Please design the loose inner pole at the inlet of a vacuum gauge. It collects magnetic flux through the tube wall and presents a flat pole to the discharge, yet gas must pass freely.

It sits in a Ø24 bore against a shoulder that narrows to Ø22.5. Measured from that shoulder toward the inlet, the circlip's face is at 5.2; leave it about 0.2 play. The anode, a Ø1.5 pin at up to 3.3 kV, ends on the axis 2.5 inside the part. It can stand 0.3 off centre and needs at least 1.2 clear all round.

The magnetic field pulls the part toward the shoulder with little more than 1 N. Users take it out by hand through the flange, polish it and put it back, so it must not stick when tilted. It lives in high vacuum, under ion bombardment.

A disc pushed askew into a close bore jams. I turn the rim as part of a Ø23.9 ball, which keeps at least 0.05 mm play a side at any tilt. Its edge still measures Ø23.4 at the face, wider than the Ø22.5 opening, so it rests safely on the shoulder.

The material is magnetic stainless of the 430 type. Nothing is welded, so a free-cutting grade will do. The disc is 5 mm thick, which leaves the circlip its 0.2.

The anode hole is Ø5: (5 - 1.5) / 2 = 1.75 mm of gap, or about 1.45 with the pin off centre. Four more Ø5 holes on a Ø15 circle let gas in, so one drill size serves all five. Less the pin, they open 96 mm², and 2.5 mm of metal stays between the middle hole and the others to carry flux.

The model, in CadQuery:

```python
"""Pole insert."""

import math

import cadquery as cq

MOUTH_D = 24
INSERT_D = MOUTH_D - 0.1
INSERT_T = 5
ANODE_HOLE, GAS_HOLE, GAS_PCD, GAS_HOLES = 5, 5, 15, 4
PATTERN_START = 45

face_r = math.sqrt((INSERT_D / 2) ** 2 - (INSERT_T / 2) ** 2)

result = (
    cq.Workplane("XZ")
    .lineTo(face_r, 0)
    .threePointArc((INSERT_D / 2, INSERT_T / 2), (face_r, INSERT_T))
    .lineTo(0, INSERT_T)
    .close()
    .revolve(360, (0, 0, 0), (0, 1, 0))
    .faces(">Z")
    .workplane()
    .hole(ANODE_HOLE)
    .polarArray(GAS_PCD / 2, PATTERN_START, 360, GAS_HOLES)
    .hole(GAS_HOLE)
)
```
